Background: in each pole of a 3,200 A draw-out breaker, one conductor joins the fixed main contact to a plug-in joint at the rear. Datum: the outer face of the case's rear wall, y rearward, x from the pole's middle.

Requirements:
- It passes through the wall, 8 thick, in an opening for a section 80 x 30.
- Contact pads are brazed to its front end, at y −56. The moving contacts press there with 950 N rearward.
- Two M8 bolts at x ±28, y −35 clamp it to ribs below.
- At the rear, sprung fingers grip its upper and lower faces 30 apart, from y 22 to 27. Empty, their mouth closes to about 27.5. The end must reach y 39.
- Plugging in pushes it with about 200 N either way; the bolts' friction alone must not locate it.
- 65 kA for one second.
- Three to a breaker, 6,000 a year.

A straight length of standard bar does the whole job, so it is sawn from 80 x 30 copper ETP, 95 mm long, and silver plated for the plug-in joint. Full section gives 1.3 A/mm². Across the two 9 mm bolt holes 62 x 30 = 1860 mm² remain, or 1.7. At 65 kA that is 35 A/mm², which warms it by only about 7 K in a second.

The rear end is milled on both faces at 20° over 4 mm. That leaves a nose 27.1 thick, which enters the 27.5 mouth and spreads the fingers.

Two reamed 8 mm holes on the centre line, at y −12 and 4.3, take cross pins. With a radius of 4, one pin lies against the wall's inner face and the other 0.3 mm behind its outer face. The inner one takes the contact force and the pull of unplugging, the outer one the push of plugging in. The clamp bolts need not hold by friction.

That 0.3 mm is the wall's play. With the outer hole at y 4, the pins would leave exactly 8.0 mm between them for a moulded wall of 8, and a wall only 0.1 too thick would keep the outer pin out. At y 4.3 they leave 8.3.

The part in build123d (millimetres):

```python
"""Upper conductor. Here y = 285 is the outer face of the case's rear wall, the brief's datum; z = 0 is the middle of the bar's thickness."""

from math import dist, radians, tan
from build123d import *

SIDES = (-1, 1)  # left, right
CUT = Mode.SUBTRACT
BAR_W = 80
BAR_T = 30
STAB_END = 324
STAB_LEAD = (4, 20)
CASE_SPLIT = 205
CASE_REAR = 285
CASE_WALL = 8
WIPE = 3
TIP_FACE = 24
PAD_T = 3
UPPER_Y = CASE_SPLIT + TIP_FACE - WIPE + PAD_T
BAR_BOLT_X = 28
UPPER_BAR_BOLTS, LOWER_BAR_BOLTS = ([(s * BAR_BOLT_X, y) for s in SIDES] for y in (250, 243))
BAR_PIN = (8, 40)
UPPER_PIN_Y = (CASE_REAR - CASE_WALL - 4, CASE_REAR + 4.3)  # a pin on each side of the rear wall, which has 0.3 of play between them


def outline(*points, r=0):
    """A polygon whose corners are rounded by r, or by a point's third number."""
    clockwise = sum((b[0] - a[0]) * (b[1] + a[1]) for a, b in zip(points, points[1:] + points[:1])) > 0
    with BuildSketch() as s:
        Polygon(*[p[:2] for p in (points[::-1] if clockwise else points)], align=None)
        for radius in {p[2] if len(p) > 2 else r for p in points} - {0}:
            corners = [p for p in points if (p[2] if len(p) > 2 else r) == radius]
            fillet([v for v in s.vertices() if any(dist((v.X, v.Y), p[:2]) < 1e-4 for p in corners)], radius)
    return s.sketch


def discs(points, d):
    with BuildSketch() as s, Locations(*points):
        Circle(d / 2)
    return s.sketch


def prism(plane, sketch, length, mode, taper):
    if not taper:
        return extrude(plane * sketch, length, mode=mode)
    drafted = extrude(sketch, abs(length), taper=taper, mode=Mode.PRIVATE)
    return add(plane * (drafted if length > 0 else drafted.mirror(Plane.XY)), mode=mode)


def along_x(sketch, x0, x1, mode=Mode.ADD, taper=0):
    """Extrudes a sketch in (y, z)."""
    return prism(Plane.YZ.offset(x0), sketch, x1 - x0, mode, taper)


def along_z(sketch, z0, z1, mode=Mode.ADD, taper=0):
    """Extrudes a sketch in (x, y)."""
    return prism(Plane.XY.offset(z0), sketch, z1 - z0, mode, taper)


def stab(front):
    """A conductor from its front end to the nose that enters the sprung fingers."""
    (lead, angle), z = STAB_LEAD, BAR_T / 2
    nose = z - lead * tan(radians(angle))
    along_x(outline((front, -z), (STAB_END - lead, -z), (STAB_END, -nose), (STAB_END, nose), (STAB_END - lead, z), (front, z)), -BAR_W / 2, BAR_W / 2)


with BuildPart() as p:
    stab(UPPER_Y)
    along_z(discs(UPPER_BAR_BOLTS, 9) + discs([(0, y) for y in UPPER_PIN_Y], BAR_PIN[0]), -BAR_T, BAR_T, CUT)

result = p.part
```
